Four cross members hold up the tray of a sprayer module, 72 mm above the deck that they stand on, and 240 a year are needed. Each joins two side channels of 1.5 mm sheet, whose webs have their inner faces 228.5 mm from the middle and whose flanges reach in to 210 mm. A bundle of leads in the middle and a harness 65 mm left pass through all four, and a 16 mm drain hose 65 mm right through the rear two, at half height, each in a rubber grommet for a 25 mm hole. The tank puts about 200 N on a member. The rearmost one also takes the front bolts of a tall hoop's feet, M6 at 130 and 180 mm on both sides; a pull at the hoop's top lifts each pair with 1.15 kN. Spray may leak onto them.

A folded channel of 1.5 mm DC01 is stiff enough at 72 mm height and welds to its neighbours. Bare, it would rust under leaking spray, so it is painted once the frame is welded. Its flanges are 24 mm wide and 419 mm long, so they stop just short of the side channels' flanges. The web alone runs on to 457 mm, 62 mm high there, and reaches the side channels' webs between their flanges.

The hoop's 1.15 kN would bend a thin flange if the bolts stood far out. I put their holes, 8.7 mm for press-in nuts, 10 mm from the web's outer face, so the pull goes almost straight into the web.

Only one of the four members uses those holes, but all get them: one drawing and one pile of parts is worth more than a few saved cuts. Three 25 mm holes pass hose and leads, and two slots of 90 × 34 mm lighten the web.

CAD program (build123d, mm):

```python
"""Base rib. The deck lies at z = 298, x = 0 is the middle, and y = 0 lies halfway across the flanges."""

import math
from build123d import *

SIDES = (1, -1)
THIN = 1.5
CLEAR = {3: 3.4, 4: 4.5, 5: 5.5, 6: 6.6, 8: 9, 10: 11, 12: 13}  # clearance holes, ISO 273
CLINCH_HOLE = {4: 5.4, 5: 6.4, 6: 8.7}
DECK_Z = 298
MODULE_X, MODULE_YS = 150, (-400, 400)  # four M8 bolts at the frame's front and rear ends; their holes miss this part
MODULE_BOLTS = [(s * MODULE_X, y) for s in SIDES for y in MODULE_YS]
BASE_X = 230
BASE_H = 72
BASE_FLANGE = 55
BASE_SIDE_FLANGE = 20
RIB_FLANGE = 24
TRAY_Z = DECK_Z + BASE_H
RIB_SLOT, RIB_SLOT_X = (90, 34), 145  # lightening slots
HOOP_R = 155
HOOP_Y = 372
FOOT_BOLTS = (50, 76)
WAY_D = 25
LANE_X = 65
X, Y, Z = Vector(1, 0, 0), Vector(0, 1, 0), Vector(0, 0, 1)
CUT = Mode.SUBTRACT


def holes(d, spots, way=Z, reach=5):
    """Holes along way, reaching as far to either side of each spot."""
    with Locations(*[Plane(spot, z_dir=way) for spot in spots]):
        Cylinder(d / 2, 2 * reach, mode=CUT)


def square(w, h=None):
    return [(a * w / 2, b * (h or w) / 2) for a in SIDES for b in SIDES]


def mirrored(half):
    return [*half, *[(-x, y) for x, y in reversed(half)]]


def setback(t, angle=90, r=None):
    """From the outside corner of a bend to where its flat begins."""
    return ((r or t) + t) * math.tan(math.radians(abs(angle)) / 2)


def flat(plane, corners, t):
    extrude(plane * Face(Wire.make_polygon(corners)), t, dir=plane.z_dir)


def flange(plane, a, b, angle, t, length, tip=None, r=None):
    """Bends a flange off the edge a-b of the flat on plane; it goes off to the left of that edge, and up if the angle is positive.
    Its flat is length long and tip wide at the end. Gives the flat's plane, with the origin in the middle of its root."""
    a, b, up, r = plane.from_local_coords(a), plane.from_local_coords(b), plane.z_dir, r or t
    along, root = (b - a).normalized(), (b - a).length
    hinge = Axis(a + up * (t + r if angle > 0 else -r), along if angle > 0 else -along)
    revolve(Face(Wire.make_polygon([a, b, b + up * t, a + up * t])), hinge, abs(angle))
    turn = lambda v: v.rotate(Axis((0, 0, 0), hinge.direction), abs(angle))
    leaf = Plane(hinge.position + turn((a + b) / 2 - hinge.position), along, turn(up))
    flat(leaf, mirrored([(root / 2, 0), ((tip or root) / 2, length)]), t)
    return leaf


def sides_of(w, h):
    """A centred rectangle's edges at +y, +x, -y and -x, each with the outside on its left."""
    corners = [(-w / 2, h / 2), (w / 2, h / 2), (w / 2, -h / 2), (-w / 2, -h / 2)]
    return list(zip(corners, corners[1:] + corners[:1]))


HOOP_LEGS = [(s * HOOP_R, HOOP_Y) for s in SIDES]
FOOT_SCREWS = [(x + a, y + b) for x, y in HOOP_LEGS for a, b in square(*FOOT_BOLTS)]
FOOT_FRONT = [p for p in FOOT_SCREWS if p[1] < HOOP_Y]
RIB_WAYS = [(x, -RIB_FLANGE / 2, DECK_Z + BASE_H / 2) for x in (-LANE_X, 0, LANE_X)]
FOOT_RIB_Y = HOOP_Y - FOOT_BOLTS[1] / 2 + 10 - RIB_FLANGE / 2  # the last rib is turned round, and carries the hoop
BASE_MID = DECK_Z + BASE_H / 2


def cross_member(y, way, wide=BASE_FLANGE):
    """A channel across the base with its web at y and its flanges toward way; the web runs on into the side members."""
    back = setback(THIN)
    long, short, h = BASE_X - THIN, BASE_X - BASE_SIDE_FLANGE - 0.5, BASE_H / 2 - back
    face = Plane((0, y, BASE_MID), X * -way, Y * way)
    flat(face, mirrored([(short, -h), (short, 2 - h), (long, 2 - h), (long, h - 2), (short, h - 2), (short, h)]), THIN)
    for edge in sides_of(2 * short, 2 * h)[::2]:
        flange(face, *edge, 90, THIN, wide - back)
    holes(CLEAR[8], [(*p, DECK_Z) for p in MODULE_BOLTS])


with BuildPart() as member:
    cross_member(-RIB_FLANGE / 2, 1, RIB_FLANGE)
    holes(WAY_D, RIB_WAYS, Y)
    with BuildSketch(Plane((0, -RIB_FLANGE / 2, BASE_MID), -X, Y)):
        with GridLocations(2 * RIB_SLOT_X, 0, 2, 1):
            SlotOverall(*RIB_SLOT)
    extrude(amount=THIN, mode=CUT)
    holes(CLINCH_HOLE[6], [(x, FOOT_RIB_Y - y, TRAY_Z) for x, y in FOOT_FRONT])

result = member.part
```
